- Keeps a swinging hip lever on its journal in a worn lifting aid, and carries a snap-on cover.
- Datum: the journal's end face, with an M6 thread on its axis. The journal is 15.95 mm across, and a 0.5 mm chamfer leaves the face 14.95 mm.
- A plastic thrust washer, 16.2 × 24 × 1 mm, turns against this part; its outer face lies 0 to 0.2 mm below the datum.
- The cover has a 24 mm bore and reaches down to 0.7 mm above the datum. A 21 × 1.5 mm O-ring holds it, and it must come off with a fingernail. Nothing may stand more than 4.5 mm above the datum.
- Load: 36 N outward from the lever, and at worst a 6 N m tilt. The lever swings 110°, thousands of times a week.
- Dust, rain and sweat.
- 600 a year.

A round part with a groove and a central screw is a turning job. I use 6061-T6 bar, faced flat where the washer rubs and hard-anodised against wear.

The disc is 23.8 mm across, so it covers nearly the whole washer and still enters the cover's 24 mm bore. At worst, 6 N m on the washer's rim, 12 mm out, is 500 N; prying over the far edge of the journal's face, 7.5 mm out, it puts 1,300 N on the screw, or 65 MPa.

At 4.5 mm high it just takes a countersunk M6 head, flush under the cover: the 13.5 mm sink is 3.65 mm deep and leaves 0.85 mm of straight hole. The O-ring groove is 2 mm wide with a 21.4 mm floor. That leaves 1.3 mm for a 1.5 mm ring, a squeeze of 13%. The groove sits at mid height, inside the cover's reach. A 0.5 mm chamfer on the outer edge leads ring and cover on.

The part in FreeCAD (millimetres):

```python
"""Pivot retainer."""

import FreeCAD as App
import Part
from FreeCAD import Vector

M4, M5, M6 = 4, 5, 6
CLEAR = {M4: 4.5, M5: 5.5, M6: 6.2}
SINK = {M4: 9, M5: 11.2, M6: 13.5}  # ISO 10642 heads
RETAINER_D, RETAINER_H = 23.8, 4.5
CAP_BORE = 24
CAP_GROOVE = (21.4, 2)
LEAD_IN = 0.5


def annulus(bore, outside, height):
    ring = Part.makeCylinder(outside / 2, height)
    return ring.cut(Part.makeCylinder(bore / 2, height))


retainer = Part.makeCylinder(RETAINER_D / 2, RETAINER_H)
top_edges = [e for e in retainer.Edges if e.CenterOfMass.z > RETAINER_H - 0.001]
retainer = retainer.makeChamfer(LEAD_IN, top_edges)

groove = annulus(CAP_GROOVE[0], CAP_BORE, CAP_GROOVE[1])
groove.translate(Vector(0, 0, (RETAINER_H - CAP_GROOVE[1]) / 2))
retainer = retainer.cut(groove)

sink_depth = (SINK[M6] - CLEAR[M6]) / 2  # 90 degree countersink
retainer = retainer.cut(Part.makeCylinder(CLEAR[M6] / 2, RETAINER_H))
retainer = retainer.cut(
    Part.makeCone(CLEAR[M6] / 2, SINK[M6] / 2, sink_depth, Vector(0, 0, RETAINER_H - sink_depth))
)

result = retainer
Part.show(result)
```
